On a robotic mower the owner reads the cutting height, 20 to 60 mm, from a fixed ring round the knob; 300° of turn covers the range with a click every 5 mm, and mid height points straight ahead. The ring bears upward against a frame's lip, the datum, inside a pocket of 49.85 mm radius, and is glued there. The knob's 27 mm radius neck passes through it, with a flange of 29.5 mm radius 3.5 mm below the datum that the ring must keep from being pulled out. A 7 mm peg on the dial's base, 40 mm behind the axis and ending 3.2 mm below the datum, sets the ring's angle. It lives in sun and rain, and 100,000 are made a year.

The part is a flat moulded ASA ring, 2.5 mm thick, which leaves 1 mm above the knob's flange so that the knob turns freely. Its bore of 27.5 mm radius clears the neck by 0.5 mm and still covers 2 mm of the flange, and that keeps the knob on.

Nine long marks stand at the clicks and 32 short ones at the millimetres between. They are sunk 0.4 mm, so they cannot rub off, and in the tool they are simple raised bars. Under the ring a socket 5 mm deep fits over the peg with about 0.15 mm of play a side. With this one peg the ring fits only one way round, so the marks agree with the clicks. The peg lies in the middle of the 60° that carry no marks.

From marks alone the owner could neither read a height nor see which end is low. So the figures 20, 30, 40, 50 and 60 stand at their long marks, rising clockwise from above as the cut does: 4 mm high, sunk 0.4 mm and centred 32.5 mm from the axis, between the bore and the marks. Their tops all point forward, for an owner who stands behind the mower; with their tops outward, 20 and 60 would be nearly upside down.

The part in CadQuery (millimetres):

```python
"""Dial scale. Z is the knob's axis and x points forward; the datum, where the ring's top meets the lip, is at z = 276."""

import math
import cadquery as cq

TRIM_WALL = 2.5
DIAL_TURN = 300
SCALE_Z = 276
KNOB_R = 27
PEG, PEG_D, SCALE_EDGE_R = (-40, 0), 7, 49.8  # place and diameter of the peg that sets the ring's angle, and the ring's outer radius


def slope(degrees):
    return math.tan(math.radians(degrees))


def post(at, z0, z1, d, draft):
    """A round pin, d across at z0, that narrows toward z1; a negative draft widens it."""
    high = abs(z1 - z0)
    cone = cq.Solid.makeCone(d / 2, d / 2 - high * slope(draft), high, cq.Vector(at[0], at[1], z0), cq.Vector(0, 0, z1 - z0))
    return cq.Workplane(obj=cone)


under = SCALE_Z - TRIM_WALL
scale = (
    cq.Workplane("XY", origin=(0, 0, under))
    .circle(SCALE_EDGE_R)
    .circle(KNOB_R + 0.5)
    .extrude(TRIM_WALL)
)
socket = post(PEG, under, under - 5, PEG_D + 4, 1).cut(post(PEG, under, under - 5, PEG_D + 0.2, -2))
scale = scale.union(socket)  # the socket for the peg on the dial's base

# a long tick at each click of 5 mm, a short one at each millimetre
for radius, count, length, width in [(41, 9, 8, 1.2), (43.5, 41, 3, 0.8)]:
    ticks = (
        cq.Workplane("XY", origin=(0, 0, SCALE_Z))
        .polarArray(radius, -DIAL_TURN / 2, DIAL_TURN, count)
        .rect(length, width)
        .extrude(-0.4)
    )
    scale = scale.cut(ticks)

for cut in range(20, 61, 10):  # the cutting heights, rising clockwise from above, with their tops forward
    turn = math.radians((40 - cut) * DIAL_TURN / 40)
    figure = cq.Workplane("XY").text(str(cut), 5.6, 0.4, combine=False)  # this font size makes figures 4 high
    middle = cq.Compound.makeCompound(figure.vals()).BoundingBox().center
    figure = (
        figure.translate(middle * -1)
        .rotate((0, 0, 0), (0, 0, 1), -90)
        .translate((32.5 * math.cos(turn), 32.5 * math.sin(turn), SCALE_Z - 0.2))
    )
    scale = scale.cut(figure)

result = scale
```
